On a bench planer, a hinged cover hides the end of the knives. Wood passing beside the table pushes it down, and this spring must bring it back.

1. The cover turns on a hub 9 mm across. Round the hub there is free room 14 mm across and 10 mm long.
2. Measured from the hub's axis, the spring pushes the cover's underside 3 mm toward the cutter and 13 mm up. It reacts on a fixed boss 1 mm away from the cutter and 13 mm down.
3. The cover swings 14.5 degrees, winding the spring up.
4. Torque: at least 30 N mm at rest, no more than 60 N mm fully swung, so that light boards still open it.
5. It works in wood dust, with frequent short strokes.
6. 30,000 a year.

A torsion spring fits directly round the hub and needs no other seat. It is made of 1 mm spring steel wire and, fitted with the cover at rest, has 6.17 turns at a mean diameter of 11.2 mm.

The rate is 206,000 x 1 / (64 x 11.2 x 6.17) = 47 N mm per radian, or 0.81 per degree. Wound 45 degrees at assembly, it gives 37 N mm at rest and 48 N mm at full swing. The wire then sees 32 x 48 / 3.14 = 490 MPa in bending, low for spring wire.

The program draws the free spring, as it is coiled. A spring coiled to the fitted shape would give nothing at rest and only 0.81 x 14.5 = 12 N mm at full swing. The free spring is therefore 45 degrees slacker: 6.17 - 45 / 360 = 6.045 turns, at a mean diameter of 11.2 x 6.17 / 6.045 = 11.4 mm.

Once fitted, the bore is 10.2 mm, which leaves about 0.6 mm all round the hub, so winding up doesn't make it grip. A pitch of 1.3 mm keeps the turns from rubbing, and the coil is still only 9 mm long. Both ends run out as straight legs 12 mm long, one to the cover and one to the boss.

The part in FreeCAD (millimetres):

```python
"""Rebate spring, drawn free, as it is coiled.

The leg at z = 0 lies under the hinged cover, the other on the fixed boss.
z is the hub's axis. Turn the spring by +140 degrees about z to fit it: +x is then toward the cutter, and +y up.
Then wind the boss's leg by +45 degrees about z, to bear on the boss.
"""

import math

import FreeCAD as App
import Part
from FreeCAD import Vector

FLAP_COIL = (1, 5.7, 1.3, 6.045, 12)


def leg_tips(r, pitch, turns, leg):
    a = math.radians(360 * turns)
    return (
        Vector(r, -leg, 0),
        Vector(
            r * math.cos(a) - leg * math.sin(a),
            r * math.sin(a) + leg * math.cos(a),
            pitch * turns,
        ),
    )


def leg_edge(points, tangents):
    curve = Part.BSplineCurve()
    curve.interpolate(Points=points, InitialTangent=tangents[0], FinalTangent=tangents[1])
    return curve.toShape()


def torsion_spring(wire, r, pitch, turns, leg):
    coil = Part.makeHelix(pitch, pitch * turns, r).Edges[0]
    start, end = [v.Point for v in coil.Vertexes]
    tips = leg_tips(r, pitch, turns, leg)
    legs = [
        leg_edge([tips[0], start], [start - tips[0], coil.tangentAt(coil.FirstParameter)]),
        leg_edge([end, tips[1]], [coil.tangentAt(coil.LastParameter), tips[1] - end]),
    ]
    path = Part.Wire([legs[0], coil, legs[1]])
    profile = Part.Wire([Part.Circle(tips[0], Vector(0, 1, 0), wire / 2).toShape()])
    return path.makePipeShell([profile], True, False)


result = torsion_spring(*FLAP_COIL)
Part.show(result)
```
